- Closes the tail of a toy airplane's foam body, anchors its rubber motor and carries the tail on the ground.
- Datum: underside of the body at the shoulder where its stepped end begins; x forward, z up.
- The stepped end runs 7 mm back. It is 16.3 mm wide at the shoulder and 15.9 mm at its tip, and reaches from z 0.85 to z 18.4. A channel 9 mm wide, open below, runs through it.
- Rubber: an oiled loop, 2.4 mm wide and 2 mm thick, held at x 10, z 8. The channel there is 9.7 mm wide, from z 3 to z 13.8.
- Load: 6 N forward and 12 N mm of twist.
- The tailplane's underside lies at z 19.5. It is notched above the cap, where the fin passes over at z 23.5.
- Must come off and go on by hand.
- 100,000 a year.

The rubber pulls the cap onto the body, so a dry push fit is enough. The cap is 10 mm long with 1 mm walls, and squeezes the stepped end by 0.15 mm a side. The square fit takes the twist.

I mould it in polypropylene, because the rubber's oil would craze polystyrene under load. The hook stands out of the mouth into the channel. Its post is about 4.2 mm deep along the pull and 2.2 mm wide. It is rounded at the rear and blends into stem and lip at 1.8 mm radius, which cradles the rubber and avoids a sharp corner. The stem is 2.8 mm deep at the post. The throat's draft thins it to 2.6 mm at the mouth, its weakest place, where it is 2.5 mm wide. With the pull 3.2 mm above its middle, it sees 6 × 3.2 / 2.82 + 6 / 6.5 ≈ 7.7 MPa there. The twist adds 12 / (0.21 × 2.6 × 2.5²) ≈ 3.5 MPa of shear. Together that is √(7.7² + 3 × 3.5²) ≈ 10 MPa, against a yield of about 31.

A rib ties the stem to the end wall. A window in that wall lets a finger of the mould form the hook's throat, without a slide. A rounded skid of 3 mm radius under the mouth meets the floor.

The part in CadQuery (millimetres):

```python
"""Tail cap. x forward, z up; the brief's datum lies at x -329, z -29.5 here."""

import math

import cadquery as cq

SIDE_DRAFT = 1.5
SHOULDER = 4
KEEL = -36
BACK = [(0, 10.8), (-38.5, 14), (-58, 26.5), (-131, 26.5), (-162, 5.5), (-235, -4.5), (-329, -9.5)]
BELLY = [(0, -21.5), (-25, -29), (-50, -32.5), (-100, -34.5), (-165, -34.5), (-255, -31.5), (-329, -29.5)]
WALL = 1
DRAFT = 0.6
TAIL_X = BACK[-1][0]
END_X = -339
CAP = [(TAIL_X, 9, -10.2, BELLY[-1][1], SHOULDER), (END_X, 8.7, -10.6, -29.1, 5)]
POST_X, POST_Z, THROAT, THROAT_R, HOOK_LIP, HOOK_STEM, KEEL_PLATE = -318, -21.5, 3.4, 1.8, 6, 2.8, 2.5  # rear hook
SKID_Z, SKID_R = -32, 3
PLAY = 0.2


def fairing(rows, inset=0):
    """Round-shouldered body through the rows."""
    sections = []
    for x, half, top, bottom, radius in rows:
        section = (
            cq.Sketch()
            .push([(0, (top + bottom) / 2)])
            .trapezoid(2 * (half - inset), top - bottom - 2 * inset, 90 - SIDE_DRAFT)
            .reset()
            .vertices(">Y")
            .fillet(radius - inset)
            .reset()
            .vertices("<Y")
            .fillet(1 - inset / 2)
            .reset()
        )
        sections.append(section.moved(cq.Location(cq.Vector(0, 0, x))))
    return cq.Workplane("YZ").placeSketch(*sections).loft()


def flared_bar(x, z, width, height, end_x, draft):
    """Bar along X, centred on z, that widens by the draft towards end_x."""
    spread = 2 * abs(end_x - x) * math.tan(math.radians(draft))
    return (
        cq.Workplane("YZ", origin=(x, 0, z))
        .rect(width, height)
        .workplane(offset=end_x - x)
        .rect(width + spread, height + spread)
        .loft()
    )


def hook_throat():
    """The hook's throat behind its rounded post, and the window in the end wall through which it is moulded"""
    # the post blends into stem and lip, and cradles the rubber
    groove = (
        cq.Workplane("XZ", origin=(POST_X, 0, POST_Z))
        .moveTo(KEEL_PLATE / 2 + THROAT_R, 0)
        .circle(THROAT_R)
        .revolve(360, (0, 0, 0), (0, 1, 0))
    )
    post = (
        cq.Workplane("XY", origin=(POST_X, 0, POST_Z))
        .cylinder(2 * THROAT, KEEL_PLATE / 2 + THROAT_R)
        .cut(groove)
    )
    throat = flared_bar(POST_X, POST_Z, 3, THROAT, END_X, 1)
    window = flared_bar(POST_X - HOOK_LIP, POST_Z + 2.5, 3, THROAT, END_X, 1)
    return throat.union(window).cut(post)


def skid_point(angle):
    """Point on the skid's round at the angle."""
    a = math.radians(angle)
    return TAIL_X + SKID_R * math.cos(a), SKID_Z + SKID_R * math.sin(a)


floor = CAP[0][3]
low, high = POST_Z - THROAT / 2, POST_Z + THROAT / 2

# the rear hook stands out of the cap's mouth, and the tail skid under it
skid = (
    cq.Workplane("XZ", origin=(0, KEEL_PLATE, 0))
    .moveTo(*skid_point(220))
    .threePointArc(skid_point(290), (TAIL_X + SKID_R, SKID_Z))
    .lineTo(TAIL_X + SKID_R, floor - 0.6)
    .lineTo(TAIL_X, floor - PLAY)
    .lineTo(TAIL_X, floor + 0.5)
    .lineTo(TAIL_X - 8, floor + 0.7)
    .close()
    .extrude(2 * KEEL_PLATE)
)
hook = (
    cq.Workplane("XZ", origin=(0, KEEL_PLATE, 0))
    .polyline([
        (TAIL_X, low - HOOK_STEM),
        (POST_X + 3, low - HOOK_STEM),
        (POST_X + 3, high + 2),
        (TAIL_X, high + 2),
    ])
    .close()
    .extrude(2 * KEEL_PLATE)
    .edges("|Y and >X")
    .fillet(3)
)
plate = (
    cq.Workplane("XY", origin=(TAIL_X, 0, 0))
    .polyline([(-90, 0), (0, -KEEL_PLATE / 2), (90, 0), (0, KEEL_PLATE / 2)])
    .close()
    .extrude(2 * KEEL)
)
keel = skid.union(hook).intersect(plate)

# from the hook to the end wall
rib = flared_bar(
    TAIL_X, (low + floor) / 2, KEEL_PLATE, low - floor, END_X + WALL / 2, DRAFT
).intersect(fairing(CAP, WALL / 2))

room = (
    fairing(CAP, WALL)
    .intersect(cq.Workplane("YZ", origin=(END_X + WALL, 0, 0)).rect(100, 100).extrude(20))
    .faces("<X")
    .edges()
    .fillet(0.4)
)

cap = (
    fairing(CAP)
    .faces("<X")
    .edges()
    .fillet(0.9)
    .cut(room)
    .union(rib)
    .union(keel)
    .cut(hook_throat())
)

result = cap
```
